Foot of a robot arm that carries 22 kg cartons; it houses the first, upright joint. 80 a year. Heights are from the foot's underside; angles run counter-clockwise seen from below, from the connector.

- Carriage below: four M10 threads on Ø232 at 45°, 135°, 225° and 315°; 8 mm dowels on Ø220 at 20° and 180°.
- Joint unit, Ø170, lowered in from above onto a seat at 138. Twelve M6 x 35 on Ø158, from 15°, driven from below, pass 13 mm of the unit's flanges before their thread. A 6 mm dowel on that circle clocks it at 0°.
- Below the seat the motor is Ø118 and its board Ø122.
- The turning output ring, Ø196, lies between 204 and 220. The arm's shoulder, Ø206, turns with it from 220 up.
- Connector M24 x 1.5 at height 26.
- A sealed plug, Ø191 and 10 deep, closes the foot.
- Peak torque and tilting moment: 840 N m each.
- IP54.

The base is a sealed pot with a ledge inside. At 80 a year it is sand cast in A356 round one core, and milled from both ends. The wall is at least 8 mm thick, and grows to 28 mm at the foot between the pockets; only round the mouth does milling leave 3 mm.

The foot flares to Ø252 so that the bolts stand outside the plug. Four open pockets let a wrench reach them, and each has a spot face for a washer. Tilting at 840 N m along a diagonal of 232 mm puts 3.6 kN on one bolt; the foot is 14 mm thick.

The gear's ledge is 12 mm thick, which leaves the M6 screws 10 mm of thread. It is heavier than the wall round it, so four pads inside the wall feed it with metal from the foot, which is cast uppermost. The mouth is bored to Ø198 and clears the turning ring by 1 mm all round.

One dowel hole is round and the other a slot that points at it, so the pair locates without binding. The connector sits on a milled flat in an oval recess.

CAD program (build123d, mm):

```python
"""Base. Drawn upside down, from its joint: z runs down from height 220, so the foot's underside is at the top, at z = 220."""

import math
from dataclasses import dataclass
from functools import cache
from build123d import *

TUBE_PLANE = 229
BASE_HEIGHT = 220
J2_FACE = J3_FACE = 128  # output faces, aside of J1
CLEARANCE = {3: 3.4, 4: 4.5, 5: 5.5, 6: 6.6, 8: 9, 10: 11}
COUNTERBORE = {3: 6.5, 4: 8, 5: 9.5, 6: 11, 8: 14}
SLIP = 0.04
CLOCKING = 0.2  # round a dowel that only clocks a piece
EDGE = 0.5
STOCK = 2.5


@dataclass(frozen=True)
class Bearing:
    name: str
    bore: float
    race: float  # outside of the inner ring
    outside: float
    width: float
    grams: float


@dataclass(frozen=True)
class Frame:
    """A motor frame with its shaft, brake and board. All of it"""

    name: str
    case: float
    stator: float
    air_gap: float  # diameter
    bearing: Bearing  # two carry the rotor
    seat: float  # shaft ends
    bore: float
    tube_bearing: Bearing  # between the shaft's rear end and the cable tube; a seal of the same diameters closes the front end
    tube_seal: float  # its width
    tube_wall: float
    post_circle: float
    post_m: int
    brake_d: float
    brake_h: float
    brake_torque: float
    board: float
    encoder: tuple  # output ring, inside and outside of the motor ring
    lead: tuple  # of the stator: diameter, and the radius and angle at which it runs to the rear
    pads: tuple  # thermal pads: the angle that each spans, and those at which they start

    @property
    def tube(self):
        return self.tube_bearing.bore

    @property
    def post(self):
        """Length of the standoffs."""
        return self.brake_h + OVER_BRAKE - BRAKE_FLANGE - self.sink_foot

    @property
    def sink_foot(self):
        """The heat sink is so thick under the standoffs."""
        return self.post_m

    @property
    def sink(self):
        """Height of the heat sink."""
        return self.sink_foot + self.post - PAD_GAP


LARGE = Frame("large", 118, 102, 70, Bearing("6808", 40, 44, 52, 7, 32), 38, 29, Bearing("6705", 25, 27.3, 32, 4, 7), 4, 1.5, 110, 4, 94, 18, 6, 122, (45, 50, 65), (7, 54.5, 84), (69, (101,)))
END_PLATE = 10
BRAKE_FLANGE = 4
OVER_BRAKE = 6
TRACK_GAP, TRACK = 1.3, 2.5  # the encoder rings lie so far under the board, 0.4 from their chips, and are so thick
ENCODER_SHIM = 0.5  # under each ring; picked with a depth gauge from the standoffs' tops, it sets that gap within 0.05
PAD_GAP = 3


@dataclass(frozen=True)
class Gear:
    """A strain wave gear of the hat type with its roller bearing, motor and torque sensor. Inside"""

    size: int
    ratio: int
    frame: Frame
    outside: float
    spline: tuple  # circular spline: outside, teeth, width
    rollers: tuple  # crossed roller bearing: pitch circle, width
    brim: float
    flange: float  # of the motor housing
    ledge: float  # of the casting, under the screw heads
    stator: float  # length
    ring: tuple  # torque sensor: outside, thickness, pilot
    slot: tuple  # between the sensor's spokes: circle, width
    count: int  # screws on each circle
    rim: tuple  # sensor to link: circle, thread, length
    hub: tuple  # inner ring to sensor: circle, thread, length, depth of the head's seat
    fixing: tuple  # housing to outer ring: circle, thread, length
    dowel: tuple  # one clocks the sensor on its link, one the gear in its housing: diameter, length
    torque: tuple  # lasting (the gear's limit for the mean over a cycle) and peak, N m
    watts: int

    @property
    def z_spline(self):
        return self.ring[1] + 1

    @property
    def z_seal(self):
        return self.z_spline + 1

    @property
    def seal(self):
        """Outside of the lip seal."""
        return self.outside - 5

    @property
    def z_rollers(self):
        return self.z_spline + self.spline[2]

    @property
    def z_flange(self):
        return self.z_rollers + self.rollers[1] + self.brim

    @property
    def z_ledge(self):
        return self.z_flange + self.flange

    @property
    def z_stator(self):
        return self.z_flange + 8

    @property
    def z_plate(self):
        return self.z_stator + self.stator + 3

    @property
    def z_brake(self):
        return self.z_plate + END_PLATE

    @property
    def z_board(self):
        return self.z_brake + self.frame.brake_h + OVER_BRAKE

    @property
    def z_track(self):
        return self.z_board - TRACK_GAP

    @property
    def shaft(self):
        """z of the rotor shaft's ends."""
        return self.z_spline + 4, self.z_track - TRACK - ENCODER_SHIM

    @property
    def z_tube(self):
        return self.ring[1] - 5

    @property
    def z_bush(self):
        return self.z_tube - 4

    @property
    def tube_length(self):
        return self.z_track - self.z_tube


G40 = Gear(40, 160, LARGE, 170, (135, 102, 22), (139, 30), 3, 10, 12, 42, (196, 16, 160), (144, 8), 12, (176, 8, 20), (120, 6, 50, 12), (158, 6, 35), (6, 24), (580, 840), 1200)
CAM_LIFT = 50


@dataclass(frozen=True)
class Collar:
    """An end of the upper arm's tube: a flanged socket under a conical sleeve."""

    d: float
    at: float  # from the joint's axis
    height: float
    recess: float  # in the housing
    pilot: float
    flange: float
    socket: float
    screws: tuple  # circle, thread, length

    @property
    def seat(self):
        return self.at - self.recess


LOWER_COLLAR = Collar(172, 136, 39, 3, 156, 10, 128, (141, 6, 20))
COLLAR_FLANGE = 19
STUB_Z = TUBE_PLANE - J2_FACE
LIP = 14


@dataclass(frozen=True)
class Housing:
    """A cast housing: a barrel round its joint, and a stub that leads to the next one."""

    gear: Gear
    barrel: tuple
    stub: tuple
    cover: tuple
    rear_bore: float
    wall: float = 5
    outlet: object = None  # the Gear or the collar that is screwed to the stub
    blend: float = 0
    lift: float = 0  # the gear stands back by this
    mouth: tuple = ()  # a wider bore at the front: diameter, z of its floor
    port: float = 0  # z of the small screw in its side
    bead: float = 0  # stands so high along the seam of stub and barrel; the blend then rounds its edge

    @property
    def front(self):
        return self.barrel[0][0]

    @property
    def rear(self):
        return self.barrel[-1][0]

    @property
    def z_ledge(self):
        return self.gear.z_ledge + self.lift

    @property
    def stub_face(self):
        return Plane((self.stub[-1][0], 0, self.stub[-1][1]), x_dir=(0, 0, -1), z_dir=(1, 0, 0))


BASE = Housing(G40, ((1, 102), (60, 103.3), (115, 105), (150, 110), (180, 119), (205, 125), (BASE_HEIGHT, 126)), (), (), 186, 6, mouth=(198, 17))
ARM_HOUSING = Housing(
    G40,
    ((17, 98), (55, 105), (105, 108), (150, 105), (190, 98)),
    ((20, STUB_Z, 90, 70, 92), (70, STUB_Z, 90, 77, 96), (LOWER_COLLAR.at - COLLAR_FLANGE, STUB_Z, 90, 83, 89), (LOWER_COLLAR.at, STUB_Z, 90, 86, 86)),
    ((-2, 212, 7, 93, 92), (-6, 233, 13, 86, 80), (-8, 243, 15, 78, 69), (-9, 246, 15, 68, 58)),
    186, 6, LOWER_COLLAR, 6, CAM_LIFT, (190, 32),
)
FOOT_CIRCLE, FOOT, DOWEL, DOWEL_CIRCLE, DOWEL_ANGLES = 232, 14, 8, 220, (20, 180)
FOOT_SPOT = (19, 1.5)
DOWEL_DEPTH, DOWEL_SLOT = 10, (11, DOWEL + SLIP)
POCKET_BACK, POCKET_WIDTH, POCKET_SPREAD = 105.3, 28, 52
BASE_CAP, BASE_CAP_DEPTH = 191, 10
BASE_RIB = 4  # the mouth's floor, round the roller bearing
BASE_NECK = 182, 176  # the bore behind the rib and before the gear's seat: the wall thickens toward the ledge, which feeds it as the casting freezes
FEED_PAD, FEED_SPAN, FEED_ANGLES = ((95, 75), (101, 80), (210, 95)), 40, (0, 90, 180, 270)
SOCKET_Z, SOCKET_FLOOR, SOCKET_RECESS, SOCKET_THREAD, SOCKET_PITCH = 26, 112, (44, 34), 24, 1.5


def polar(r, angle):
    return r * math.cos(math.radians(angle)), r * math.sin(math.radians(angle))


def circle_of(d, count, start=0):
    return [polar(d / 2, start + 360 * k / count) for k in range(count)]


def level(z, up=1):
    """A face at height z that looks up or down; x stays x."""
    return Plane((0, 0, z), x_dir=(1, 0, 0), z_dir=(0, 0, up))


def radial(r, angle, z):
    """A face that looks away from the Z axis."""
    return Plane((*polar(r, angle), z), x_dir=(0, 0, 1), z_dir=(*polar(1, angle), 0))


def outline(points, plane=Plane.XY):
    return Face(Wire.make_polygon([plane.from_local_coords(p) for p in points]))


def chamfered(points):
    """The corners of a closed outline; a third number breaks that corner."""
    out = []
    for before, corner, after in zip([points[-1], *points], points, [*points[1:], points[0]]):
        if len(corner) < 3:
            out.append(tuple(corner))
            continue
        for other in (before, after):
            t = corner[2] / math.dist(corner[:2], other[:2])
            out.append((corner[0] + (other[0] - corner[0]) * t, corner[1] + (other[1] - corner[1]) * t))
    return out


def half_section(outer, inner=()):
    """The half section of a round piece, from rows of (diameter, z, chamfer), both front to rear."""
    inner = inner or [(0, outer[0][1]), (0, outer[-1][1])]
    return outline(chamfered([(d / 2, *rest) for d, *rest in [*outer, *inner[::-1]]]), Plane.XZ)


def even(rows, count):
    """Rows at even steps, on curves that pass through the given ones and never overshoot them."""
    steps = [math.dist(a[:2] + a[3:], b[:2] + b[3:]) for a, b in zip(rows, rows[1:])]
    rates = [[(v - u) / h for u, v in zip(a, b)] for a, b, h in zip(rows, rows[1:], steps)]
    slopes = [rates[0], *([2 * p * q / (p + q) if p * q > 0 else 0 for p, q in zip(a, b)] for a, b in zip(rates, rates[1:])), rates[-1]]
    out = []
    for i in range(count):
        s, k = i * sum(steps) / (count - 1), 0
        while k < len(steps) - 1 and s > steps[k]:
            s, k = s - steps[k], k + 1
        t, h = s / steps[k], steps[k]
        out.append([(1 + 2 * t) * (1 - t) ** 2 * a + t * (1 - t) ** 2 * h * p + t * t * (3 - 2 * t) * b + t * t * (t - 1) * h * q for a, b, p, q in zip(rows[k], rows[k + 1], slopes[k], slopes[k + 1])])
    return out


def barrel_curve(rows):
    return Edge.make_spline([Vector(-r, 0, z) for z, r in even(rows, 9)])


def barrel_radius(rows, z):
    fine = even(rows, 200)
    (z0, r0), (z1, r1) = next(((a, b) for a, b in zip(fine, fine[1:]) if b[0] >= z), fine[-2:])
    return r0 + (r1 - r0) * (z - z0) / (z1 - z0)


def barrel_section(rows):
    curve = barrel_curve(rows)
    corners = [curve @ 1, Vector(0, 0, rows[-1][0]), Vector(0, 0, rows[0][0]), curve @ 0]
    return Face(Wire([curve, *(Edge.make_line(a, b) for a, b in zip(corners, corners[1:]))]))


@dataclass
class Holes:
    """Like holes in one face, whose z looks out of the piece."""

    face: Plane
    at: list
    d: float
    depth: float
    through: bool = False
    pitch: float = 0  # tapped
    reamed: bool = False
    counterbore: tuple = ()  # diameter, depth
    countersink: float = 0
    pointed: bool = False  # the drill's point is drawn
    above: float = 0  # the face is rough or curved: metal may stand this far over it

    @property
    def core(self):
        return round((self.d - self.pitch) * 10 + 0.01) / 10 if self.pitch else self.d

    @property
    def drilled(self):
        return self.depth if self.through else self.depth + 3 * self.pitch + 1.0 * self.reamed

    def cutters(self):
        rows = [(self.d, -self.depth)]
        if self.pitch and not self.through:
            rows = [(self.core, -self.drilled), (self.core, -self.depth), *rows]
        if self.counterbore:
            rows += [(self.d, -self.counterbore[1]), (self.counterbore[0], -self.counterbore[1])]
        if self.countersink:
            mouth = rows[-1][0]
            rows += [(mouth, (mouth - self.countersink) / 2), (self.countersink, 0)]
        rows.append((rows[-1][0] + 2 * self.above * bool(self.countersink), self.above + 0.01))
        tip = -self.drilled - self.d / 2 * math.tan(math.radians(20)) * self.pointed
        cutter = Solid.revolve(half_section(rows, [(0, tip), (0, rows[-1][1])] if self.pointed else ()), 360, Axis.Z)
        return [self.face.location * Pos(x, y) * cutter for x, y in self.at]

    def threads(self):
        ends = [[list(self.face.from_local_coords((x, y, z))) for z in (0, -self.depth)] for x, y in self.at]
        return [{"male": False, "d": self.d, "pitch": self.pitch, "from": a, "to": b} for a, b in ends]


def clear(face, at, m, depth, sunk=0, **more):
    """Clearance holes for screws, with the heads sunk so deep."""
    return Holes(face, at, CLEARANCE[m], depth, True, counterbore=(COUNTERBORE[m], sunk) if sunk else (), **more)


def drill(holes):
    """Takes each set of holes out of the part that is being built."""
    for each in holes:
        add(each.cutters(), mode=Mode.SUBTRACT)


def ledge_bore(g):
    return max(g.frame.case + 3, g.fixing[0] - 16)


def barrel_room(h):
    """The core's outline in a barrel, as (diameter, z): lands for mouth and gear, the ledge, and the wall between them."""
    g, ledge = h.gear, h.z_ledge
    inside = lambda z: (2 * (barrel_radius(h.barrel, z) - h.wall) if h.stub else 2 * h.barrel[0][1] - 2 * h.wall, z)
    seat, behind = g.outside - 2 * STOCK, ledge + g.ledge + 2
    if h is ARM_HOUSING:
        front = [(h.mouth[0] - 2 * STOCK, h.front - 5), (h.mouth[0] - 2 * STOCK, h.mouth[1] - 4), inside(42), inside(70), (*inside(ledge - 24), 3), (seat, ledge - 10)]
    elif h is BASE:
        mouth, floor, rib = h.mouth[0] - 2 * STOCK, h.mouth[1] - STOCK, h.mouth[1] + BASE_RIB
        front = [(mouth, h.front - 5), (mouth, floor, 2), (seat, floor), (seat, rib), (BASE_NECK[0], rib + 1, 2), (BASE_NECK[1], ledge - 16), (seat, ledge - 10)]
    else:
        front = [(seat, h.front - 5)]
    land = h.rear - (LIP if h.stub else FOOT)
    wall = [behind + 4 + (land - 6 - behind - 4) * k / 2 for k in range(3)]
    rear = [(h.rear_bore - 2 * STOCK, land + 1), (h.rear_bore - 2 * STOCK, h.rear + 5)] if h.stub else [(h.rear_bore, land), (h.rear_bore, h.rear + 5)]
    return [*front, (seat, ledge - STOCK - 0.5, 2), (ledge_bore(g), ledge - STOCK), (ledge_bore(g), behind), (inside(wall[0])[0] - 7, behind + 0.5, 1), (*inside(wall[0]), 1.5), *map(inside, wall[1:]), *rear]


def seat_profile(h):
    """The machined bores at the front: the mouth, which clears the turning output ring, and the gear's pilot down to the ledge."""
    first = h.mouth[0] if h.mouth else h.gear.outside
    rows = [(first + 2 * EDGE, h.front), (first, h.front + EDGE)]
    if h.mouth:
        rows += [h.mouth, (h.gear.outside, h.mouth[1])]
    return [*rows, (h.gear.outside, h.z_ledge)]


def pilot_profile(d, depth):
    """A bore that goes into a face at z = 0."""
    return [(d, -depth), (d, -EDGE), (d + 2 * EDGE, 0), (d + 2 * EDGE, 0.1)]


def clocking_hole(g, face, depth, **more):
    """For the dowel that stands in the roller bearing's outer ring."""
    return Holes(face, [(g.fixing[0] / 2, 0)], g.dowel[0] + CLOCKING, depth, **more)


def ledge_dowel(h):
    """Where the gear stands back, the drill reaches the ledge from the rear only."""
    g, back = h.gear, h.z_ledge + h.gear.ledge + 2
    if h.lift:
        return clocking_hole(g, level(back), g.ledge + 2, through=True, above=1)
    return clocking_hole(g, level(h.z_ledge, -1), 0.75 * g.dowel[1] - g.brim - g.flange + 1)


def ledge_holes(h):
    circle, m, _ = h.gear.fixing
    return clear(level(h.z_ledge + h.gear.ledge + 1), circle_of(circle, h.gear.count, 180 / h.gear.count), m, h.gear.ledge + 1, 1, above=h.rear - h.z_ledge - h.gear.ledge - 1)


def foot_pocket(angle):
    """A bolt pocket in the base's flare, open outward and toward the joint, with draft."""

    def section(z, grow):
        r = POCKET_WIDTH / 2 + grow
        middle, (dx, dy) = POCKET_BACK + POCKET_WIDTH / 2, polar(r, 90 + POCKET_SPREAD)
        far = polar(40, POCKET_SPREAD)
        a, b, c, d = [Vector(middle + dx + k * far[0], s * (dy + k * far[1]), z) for s, k in ((1, 0), (1, 1), (-1, 1), (-1, 0))]
        return Wire([Edge.make_three_point_arc(d, (middle - r, 0, z), a), *(Edge.make_line(p, q) for p, q in ((a, b), (b, c), (c, d)))])

    return Rot(0, 0, angle) * Solid.make_loft([section(BASE_HEIGHT - FOOT - FOOT_SPOT[1], -1.1), section(100, 0.8)], ruled=True)


@cache
def base_skin():
    with BuildPart() as skin:
        revolve(barrel_section(BASE.barrel), Axis.Z)
        add([foot_pocket(45 + 90 * k) for k in range(4)], mode=Mode.SUBTRACT)
    return skin.part


def feed_pad(z, crest):
    """A pad's section; its flanks blend into the base's wall."""
    outside, half = BASE.barrel[0][1], FEED_SPAN / 2
    with BuildSketch(level(z)) as pad:
        with BuildLine():
            ends = [polar(outside - BASE.wall + 0.2, s * half) for s in (-1, 1)]
            Spline(ends[0], (crest, 0), ends[1], tangents=[polar(1, 90 + s * half) for s in (-1, 1)])
            Polyline(ends[1], polar(outside + BASE.wall, half), polar(outside + BASE.wall, -half), ends[0])
        make_face()
    return pad.sketch.face()


@cache
def base_room():
    """What the sand core leaves hollow."""
    sections = [feed_pad(*row) for row in FEED_PAD]
    with BuildPart() as room:
        revolve(half_section(barrel_room(BASE)), Axis.Z)
        for angle in FEED_ANGLES:
            loft([Rot(0, 0, angle) * each for each in sections], ruled=True, mode=Mode.SUBTRACT)
    return room.part


def foot_holes():
    sole = level(BASE_HEIGHT)
    return [clear(sole, circle_of(FOOT_CIRCLE, 4, 45), 10, FOOT + FOOT_SPOT[1] + 0.5), Holes(sole, [polar(DOWEL_CIRCLE / 2, DOWEL_ANGLES[0])], DOWEL, DOWEL_DEPTH, reamed=True)]


def foot_spots():
    """The seats of the washers."""
    return Holes(level(BASE_HEIGHT - FOOT - FOOT_SPOT[1], -1), circle_of(FOOT_CIRCLE, 4, 45), *FOOT_SPOT, above=2)


def dowel_slot():
    """The second dowel only clocks the base: its slot points at the first."""
    first, second = (Vector(*polar(DOWEL_CIRCLE / 2, a), BASE_HEIGHT) for a in DOWEL_ANGLES)
    return Plane(second, x_dir=first - second, z_dir=(0, 0, 1))


def socket_hole():
    return Holes(radial(SOCKET_FLOOR, 0, BASE_HEIGHT - SOCKET_Z), [(0, 0)], SOCKET_THREAD, 23, True, SOCKET_PITCH)


def socket_recess():
    """The floor of an upright oval, which stands a little higher than the connector."""
    return radial(SOCKET_FLOOR, 0, BASE_HEIGHT - SOCKET_Z - 2)


with BuildPart() as base:
    add(base_skin())
    add(base_room(), mode=Mode.SUBTRACT)
    revolve(half_section(seat_profile(BASE)), Axis.Z, mode=Mode.SUBTRACT)
    revolve(Pos(0, 0, BASE_HEIGHT) * half_section(pilot_profile(BASE_CAP, BASE_CAP_DEPTH)), Axis.Z, mode=Mode.SUBTRACT)
    with BuildSketch(socket_recess()):
        SlotOverall(*SOCKET_RECESS)
    extrude(amount=BASE.barrel[-1][1] - SOCKET_FLOOR, mode=Mode.SUBTRACT)
    drill([ledge_holes(BASE), ledge_dowel(BASE), *foot_holes(), foot_spots(), socket_hole()])
    with BuildSketch(dowel_slot()):
        SlotOverall(*DOWEL_SLOT)
    extrude(amount=-DOWEL_DEPTH, mode=Mode.SUBTRACT)

result = base.part
```
